This upright shaft joins two toothed belts that turn a robot's tool. Heights are from the outer face of the lower bearing.

- Bearings: two F6001, bore 12, width 8, inner rings 17 mm across, at 0 to 8 and 23 to 31.
- Lower pulley: from 0 down to −18, belt centre at −7.5, belt pull 87 N.
- Upper pulley: from 31 up to 58, belt centre at 41.5, belt pull 262 N, nearly opposite to the other.
- Both pulleys are stock items with 8 mm bores and 2 mm keyways, and their hubs bear on the inner rings.

These are peak pulls, at 2.5 N m in the shaft, which reverses often and runs at up to about 1,000 rpm. There is a floor at −22. The bearings are pressed on from the ends. 100 a year.

The upper belt sets the stress. Its 262 N acts 11 mm from the step where the shaft drops to 8 mm, so the bending stress there is 262 × 11 / 50 = 58 MPa before pretension. Plain C45 carries that without hardening.

The shaft is turned from bar, 76 mm long. A 16 mm collar, 15 mm long, holds the bearings apart; it stays inside their 17 mm inner rings, so it cannot rub the shields. The seats are 12.01 mm for a light press. Each ends 0.5 mm short of its bearing's outer face, so the pulley's hub meets the ring and not the shaft's step.

The ends are 7.98 mm, so the pulleys slide on. Torque that reverses would work a set screw loose, so each end has a milled keyway 2 mm wide, 1.2 deep and 14 long.

The model, in CadQuery:

```python
"""Countershaft."""

import math
import cadquery as cq

LEAD_IN = 0.5
K5 = 0.01
SLIP = 0.02
BEARINGS = {"6002": (15, 32, 9, 20.4), "6702": (15, 21, 4, 16.8), "6806": (30, 42, 7, 33.8),
            "6808": (40, 52, 7, 43.8), "F6001": (12, 28, 8, 17)}  # bore, outside, width, inner ring
BEARING_FLANGE = 1.5
COUNTER_HUB = (36, 302.5, 330.5)
COUNTERSHAFT_Z = (283, 359)
COUNTER_BORE = 8
COUNTER_KEY, COUNTER_KEY_L, COUNTER_KEY_Z = (2, 1.2), 14, (285, 336)  # DIN 6885


def broken(corners):
    """A turned outline (r, z); a third number is that corner's chamfer."""
    points = []
    for k, corner in enumerate(corners):
        if len(corner) == 2:
            points.append(corner)
            continue
        for other in (corners[k - 1], corners[(k + 1) % len(corners)]):
            share = corner[2] / math.dist(corner[:2], other[:2])
            points.append((corner[0] + (other[0] - corner[0]) * share, corner[1] + (other[1] - corner[1]) * share))
    return points


COUNTER_BEARINGS = (COUNTER_HUB[1] - BEARING_FLANGE, COUNTER_HUB[2] + BEARING_FLANGE)  # their flanged faces


def countershaft_outline():
    """Origin: its lower end."""
    (bore, _, width, ring), (start, end) = BEARINGS["F6001"], COUNTERSHAFT_Z
    land, seat, collar, (low, high) = (COUNTER_BORE - SLIP) / 2, (bore + K5) / 2, ring // 2, (z - start for z in COUNTER_BEARINGS)
    return [(0, 0), (land, 0, LEAD_IN), (land, low + 0.5), (seat, low + 0.5, LEAD_IN), (seat, low + width), (collar, low + width), (collar, high - width), (seat, high - width),
            (seat, high - 0.5, LEAD_IN), (land, high - 0.5), (land, end - start, LEAD_IN), (0, end - start)]


def counter_keyways():
    return (
        cq.Workplane("YZ")
        .workplane(offset=COUNTER_BORE / 2 - COUNTER_KEY[1])
        .pushPoints([(0, z - COUNTERSHAFT_Z[0] + COUNTER_KEY_L / 2) for z in COUNTER_KEY_Z])
        .slot2D(COUNTER_KEY_L, COUNTER_KEY[0], 90)
        .extrude(COUNTER_KEY[0])
    )


shaft = (
    cq.Workplane("XZ")
    .polyline(broken(countershaft_outline()))
    .close()
    .revolve(360, (0, 0, 0), (0, 1, 0))
    .cut(counter_keyways())
)

result = shaft
```
